A robot's forearm turns about x, carries 10 kg at x = 740 and sees 100 N m peaks about its axis. At the rear it runs in two 80 mm bore bearings between x = 146 and 170, then in an 85 mm seal. A gear wheel bolts on at x = 138 with twelve M5 on 70 mm, round a 60 mm pipe. At the front, x = 502, a wrist beam is fixed by six M6 and two 6 mm dowels on the -y side. Two 50 mm motors lie at y = -63, z = ±25.5 from x = 296 to 420, on a plate that stands at y = -36. They drive shafts at y = -81.1, z = ±17, whose 19 mm bearings start at x = 456. A torch cable comes through the pipe and leaves forward on the +y side, in a 38 mm hose that starts in a holder at x = 355, on two M4 screws. The motors' wires come through the pipe too, and pass to them through a 36 mm grommet at x = 252. The motors need a sealed, accessible bay. Make 3,000 yearly.

Hose and motors share the length, so I divide the forearm lengthwise: a tunnel for the hose on the +y side, a motor bay on the other, and a wall of about 8 mm between them. At x = 398 the tunnel ends and only the motor side goes on, so the hose can bend towards the wrist.

Sand casting in A356-T6 forms both rooms. The hub has a 54 mm bore and an 80 mm bearing seat. The wheel's screws drive by friction, and at 100 N m each passes only 100 / (0.035 x 12) = 240 N. The seal land is milled to 84.4 mm for a thin steel sleeve, because a lip would wear aluminium.

The body is 124 mm high over the motors and narrows to 100 mm at the beam. The bay opens on a face slanted by 12 degrees, so motors and plate go in from the side, and eight M4 threads round it hold a cover.

The model, in CadQuery:

```python
"""Forearm."""

import math
import cadquery as cq

DRAFT, LEAD_IN = 1.3, 0.5  # flat sides of castings lean from a parting line by this draft
GRIP = 0.008
WAVE = 1.5
PITCH = {2: 0.4, 2.5: 0.45, 3: 0.5, 4: 0.7, 5: 0.8, 6: 1, 8: 1.25, 10: 1.5, 12: 1.75, 16: 2}
CLEAR = {2: 2.4, 2.5: 2.9, 3: 3.4, 4: 4.5, 5: 5.5, 6: 6.6, 8: 9, 10: 11, 16: 18}
BEARINGS = {"6800": (10, 19, 5)}
WEAR_SLEEVE = 0.28
MOTOR_PINION, SHAFT_WHEEL = (1, 17), (1, 23)  # module, teeth


class ELBOW:
    bearings = (146, 160)
    seal = (85, 100, 9)
    hub = (138, 80, 54)
    hub_circle = 70
    pipe = (60, 54)
    pipe_nose = 8


class FOREARM:
    mouth = 398
    joint = 502
    seam = (190, -44, 12)
    channel = -29
    floor = -36
    bay = 51.5
    bay_end = 450
    plate = (420, 432)
    motor = (-63, 25.5)
    shaft_z = 17
    cover_screws = (62, 120, 182, 240)
    screw_z = 57
    entry = (252, 36, 40)
    bearing = 456
    rows = [(186, -47, 47, 47, 26, 26), (204, -60, 47, 54, 10, 30), (244, -80, 45, 62, 4, 35), (428, -108, 42, 62, 4, 35), (502, -108, 40, 50, 6, 26)]


class BEAM:
    lug_screws = [(y, z) for y in (-49, -37) for z in (41, -41)]
    bay_screws = [(-92, 36), (-92, -36)]
    dowels = [(-46, 20), (-46, -20)]


SLOPE = math.tan(math.radians(DRAFT))
DRILL_POINT = math.tan(math.radians(20))


def rectangle(u0, u1, v0, v1, r=0):
    return [(u0, v0, r), (u1, v0, r), (u1, v1, r), (u0, v1, r)]


def mirrored(half):
    """A closed outline from its half at v >= 0."""
    return half + [(p[0], -p[1], *p[2:]) for p in reversed(half) if p[1]]


def radii(points):
    return [p[2] if len(p) > 2 else 0 for p in points]


def inset(points, by):
    """The outline moved inward; corner radii follow."""
    flat = [cq.Vector(p[0], p[1]) for p in points]
    turn = math.copysign(1, sum(a.cross(b).z for a, b in zip(flat, flat[1:] + flat[:1])))
    out = []
    for k, (p, r) in enumerate(zip(flat, radii(points))):
        a, b = (p - flat[k - 1]).normalized(), (flat[(k + 1) % len(flat)] - p).normalized()
        q = p + cq.Vector(0, 0, 1).cross(a + b) * (turn * by / (1 + a.dot(b)))
        out.append((q.x, q.y, r and max(r - by * math.copysign(1, turn * a.cross(b).z), 0.6)))
    return out


def outline(workplane, points):
    """A closed wire through the corners, each rounded to its radius."""
    corners = [cq.Vector(p[0], p[1]) for p in points]
    for k, (p, r) in enumerate(zip(corners, radii(points))):
        a, b = (corners[k - 1] - p).normalized(), (corners[(k + 1) % len(corners)] - p).normalized()
        half = a.getAngle(b) / 2
        start, end = p + a * (r / math.tan(half)), p + b * (r / math.tan(half))
        workplane = workplane.lineTo(start.x, start.y) if k else workplane.moveTo(start.x, start.y)
        if r:
            mid = p + (a + b).normalized() * (r / math.sin(half) - r)
            workplane = workplane.threePointArc((mid.x, mid.y), (end.x, end.y))
    return workplane.close()


def lofted(plane, sections):
    """A faceted body through sections (level, outline)."""
    wires = [outline(cq.Workplane(plane).workplane(offset=level), points).val() for level, points in sections]
    return cq.Workplane(obj=cq.Solid.makeLoft(wires, True))


def drafted(points, height, slope=SLOPE):
    """An outline drawn both ways from the parting at z = 0, with draft."""
    return lofted("XY", [(z, inset(points, abs(z) * slope)) for z in (-height, 0, height)])


def spun(spots, section):
    """A turned tool at each of the workplane's points."""
    tool = cq.Workplane("XZ").polyline(section).close().revolve(360, (0, 0, 0), (0, 1, 0)).val()
    return spots.eachpoint(lambda loc: tool.moved(loc), True)


def drilled(spots, d, depth, above=0):
    r = d / 2
    return spun(spots, [(0, above), (r, above), (r, -depth), (0, -depth - r * DRILL_POINT)])


def tapped(spots, thread, depth):
    r, core, deep = thread / 2, round(thread - PITCH[thread], 1) / 2, depth + 2.5 * PITCH[thread]
    return spun(spots, [(0, 0), (r, 0), (r, -depth), (core, -depth), (core, -deep), (0, -deep - core * DRILL_POINT)])


def reamed(spots, d, depth):
    r = d / 2
    return spun(spots, [(0, 0), (r, 0), (r, -depth), (r - 0.1, -depth), (r - 0.1, -depth - 1), (0, -depth - 1 - r * DRILL_POINT)])


def seat(spots, d, depth):
    """A finished bore with a lead-in."""
    r = d / 2
    return spun(spots, [(0, 0), (r + LEAD_IN, 0), (r, -LEAD_IN), (r, -depth), (0, -depth)])


def floating(bearing):
    """A bore in which that bearing's outer ring slides."""
    return BEARINGS[bearing][1] + 0.02


def centres(a, b):
    return a[0] * (a[1] + b[1]) / 2


SHAFT_Y = FOREARM.motor[0] - math.sqrt(centres(MOTOR_PINION, SHAFT_WHEEL) ** 2 - (FOREARM.motor[1] - FOREARM.shaft_z) ** 2)
DRIVE_SHAFTS = [(SHAFT_Y, side * FOREARM.shaft_z) for side in (1, -1)]
SEAM_ANGLE = math.radians(FOREARM.seam[2])
SEAM_ALONG = (math.cos(SEAM_ANGLE), -math.sin(SEAM_ANGLE), 0)
SEAM_OUT = (-math.sin(SEAM_ANGLE), -math.cos(SEAM_ANGLE), 0)
SEAM = cq.Plane((*FOREARM.seam[:2], 0), SEAM_ALONG, SEAM_OUT)  # the motor cover lies on it; its y is up
COVER_OPENING = mirrored([(266, 42, 6), (251, FOREARM.bay, 6), (64, FOREARM.bay, 10), (24, 32, 8)])
COVER_SCREWS = [(u, side * FOREARM.screw_z) for u in FOREARM.cover_screws for side in (1, -1)]
PLATE_SCREWS = [(sum(FOREARM.plate) / 2, side * FOREARM.motor[1]) for side in (1, -1)]
PLATE_DOWELS, PULL_DOWEL = [(sum(FOREARM.plate) / 2, z) for z in (38, -38)], (6, 16, 10)  # they set both wrist meshes; diameter, length, how far it goes into the plate
CHANNEL_SCREWS = [(x, side * z) for x, z in ((412, 56), (466, 46)) for side in (1, -1)]  # they blank the holes for a cable guide
GUIDE_X = (335, 375)  # the rear end of the torch's hose turns in it, and is aimed upward
GUIDE_SCREWS = [(GUIDE_X[0] + 13, 0), (GUIDE_X[1] - 13, 0)]
BAY_SCREW_SEAT = FOREARM.bay_end + 1
FOREARM_PAD = (214, 49, 0)


def forearm_section(row):
    _, gear, free, high, gear_bevel, bevel = row
    return mirrored([(free, 0), (free - high * SLOPE, high - bevel, 7), (free - bevel, high, 7), (gear + gear_bevel + 1, high, 2), (gear + high * SLOPE, high - gear_bevel, 2), (gear, 0)])


def forearm_hub():
    """The bearing seat and the seal land, each with a lead-in."""
    start, shoulder, end = ELBOW.hub[0], ELBOW.bearings[1] + 10, FOREARM.rows[0][0] + 2
    bearing, seal = (ELBOW.hub[1] + GRIP) / 2, ELBOW.seal[0] / 2 - WEAR_SLEEVE
    section = [(start, 0), (start, bearing - LEAD_IN), (start + LEAD_IN, bearing), (shoulder, bearing),
               (shoulder, seal - LEAD_IN), (shoulder + LEAD_IN, seal), (end, seal), (end, 0)]
    return cq.Workplane("XY").polyline(section).close().revolve(360, (0, 0, 0), (1, 0, 0))


def forearm_body():
    opening = [(FOREARM.mouth - 3, 70), (FOREARM.mouth, FOREARM.channel, 8), (FOREARM.joint + 10, FOREARM.channel), (FOREARM.joint + 10, 70)]
    beyond_seam = cq.Workplane(SEAM).center(150, 0).rect(380, 152).extrude(90)
    pad = drafted(rectangle(FOREARM_PAD[0] - 14, FOREARM_PAD[0] + 14, 40, FOREARM_PAD[1], 2), 7).faces("<Z or >Z").edges().fillet(1)  # carries the zero mark
    return (
        lofted("YZ", [(row[0], forearm_section(row)) for row in FOREARM.rows])
        .cut(drafted(opening, 70, -SLOPE))
        .cut(beyond_seam)
        .union(forearm_hub())
        .union(pad)
    )


def forearm_tunnel():
    """The hose's tunnel."""
    wall, tunnel = 5, []
    for x, _, free, high, _, bevel in [(200, 0, 47, 48, 0, 28), *FOREARM.rows[2:4]]:
        side = [(free - wall, high - bevel - 2, 5), (free - bevel - 2, high - wall, 5), (FOREARM.floor + 16, high - wall, 5), (FOREARM.floor + 7.5, high - 16, 5)]
        tunnel.append((min(x, FOREARM.mouth + 4), mirrored(side)))
    return lofted("YZ", tunnel)


def forearm_bay():
    """The motor bay."""
    below_floor = cq.Workplane("XY", origin=(180, -140, 0)).box(FOREARM.bay_end - 180, FOREARM.floor - 1 + 140, 140, centered=(False, False, True))
    return outline(cq.Workplane(SEAM).workplane(offset=12), COVER_OPENING).extrude(-100).intersect(below_floor)


forearm = forearm_body().cut(forearm_tunnel()).cut(forearm_bay())

# hub end: the pilot centres the gear wheel, one dowel clocks it, and the screws' friction drives
hub_end = cq.Workplane("ZY", origin=(ELBOW.hub[0], 0, 0))
forearm = (
    forearm
    .cut(hub_end.circle(ELBOW.hub[2] / 2).extrude(-72))
    .cut(seat(hub_end.pushPoints([(0, 0)]), ELBOW.pipe[0], ELBOW.pipe_nose + 1))
    .cut(reamed(hub_end.pushPoints([(ELBOW.hub_circle / 2, 0)]), 5, 9))
    .cut(tapped(hub_end.polarArray(ELBOW.hub_circle / 2, 15, 360, 12), 5, 15))
)

# beam face: shaft bearings and ways, lug screws, bay screws, dowels
beam_face = cq.Workplane("YZ", origin=(FOREARM.joint, 0, 0))
shaft_ways = cq.Workplane("YZ", origin=(FOREARM.bearing - WAVE, 0, 0))
forearm = (
    forearm
    .cut(seat(beam_face.pushPoints(DRIVE_SHAFTS), floating("6800"), FOREARM.joint - FOREARM.bearing + WAVE))
    .cut(drilled(shaft_ways.pushPoints(DRIVE_SHAFTS), 13, 9))
    .cut(tapped(beam_face.pushPoints(BEAM.lug_screws), 6, 15))
    .cut(drilled(beam_face.pushPoints(BEAM.bay_screws), CLEAR[6], FOREARM.joint - FOREARM.bay_end + 1))
    .cut(reamed(beam_face.pushPoints(BEAM.dowels), 6, 9))
)
for y, z in BEAM.bay_screws:
    screw_seat = rectangle(BAY_SCREW_SEAT - 16, BAY_SCREW_SEAT, z - 9, z + 9, 3)
    forearm = forearm.cut(outline(cq.Workplane("XZ", origin=(0, y + 6, 0)), screw_seat).extrude(18))

# bay's side of the floor: motor plate seat, cable entry, guide screws
floor = cq.Workplane("XZ", origin=(0, FOREARM.floor, 0))
guide_seats = cq.Workplane("XZ", origin=(0, FOREARM.floor - 0.5, 0))
plate_seat = rectangle(FOREARM.plate[0] - 22, FOREARM.plate[1] + 7, -FOREARM.bay + 0.5, FOREARM.bay - 0.5, 6)
forearm = (
    forearm
    .cut(outline(floor, plate_seat).extrude(3))
    .cut(floor.pushPoints([(FOREARM.entry[0], 0)]).circle(FOREARM.entry[1] / 2 + 5).extrude(2))
    .cut(floor.pushPoints([(FOREARM.entry[0], 0)]).circle(FOREARM.entry[1] / 2).extrude(-11))
    .cut(guide_seats.pushPoints(GUIDE_SCREWS).circle(5).extrude(2))
    .cut(drilled(guide_seats.pushPoints(GUIDE_SCREWS), CLEAR[4], 9))
)

# a shallow mark that shows the axis's zero to within a turn of the motor; the motor's encoder gives the rest
pad_top = cq.Workplane(cq.Plane(FOREARM_PAD, (1, 0, 0), (0, 1, 0)))
forearm = forearm.cut(drilled(pad_top.pushPoints([(0, 0)]), 3, 0.5, 1.5))

# channel's side of the floor: channel screws, motor plate screws and dowels
channel = cq.Workplane(cq.Plane((0, FOREARM.floor + 4, 0), (1, 0, 0), (0, 1, 0)))
forearm = (
    forearm
    .cut(channel.pushPoints(CHANNEL_SCREWS).circle(4).extrude(4))
    .cut(tapped(channel.pushPoints(CHANNEL_SCREWS), 4, 8))
    .cut(channel.pushPoints(PLATE_SCREWS + PLATE_DOWELS).circle(5).extrude(3))
    .cut(reamed(channel.pushPoints(PLATE_DOWELS), PULL_DOWEL[0], 6))
    .cut(drilled(channel.pushPoints(PLATE_SCREWS), CLEAR[5], 6))
)

# cover screws
forearm = forearm.cut(tapped(cq.Workplane(SEAM).pushPoints(COVER_SCREWS), 4, 9))

result = forearm
```
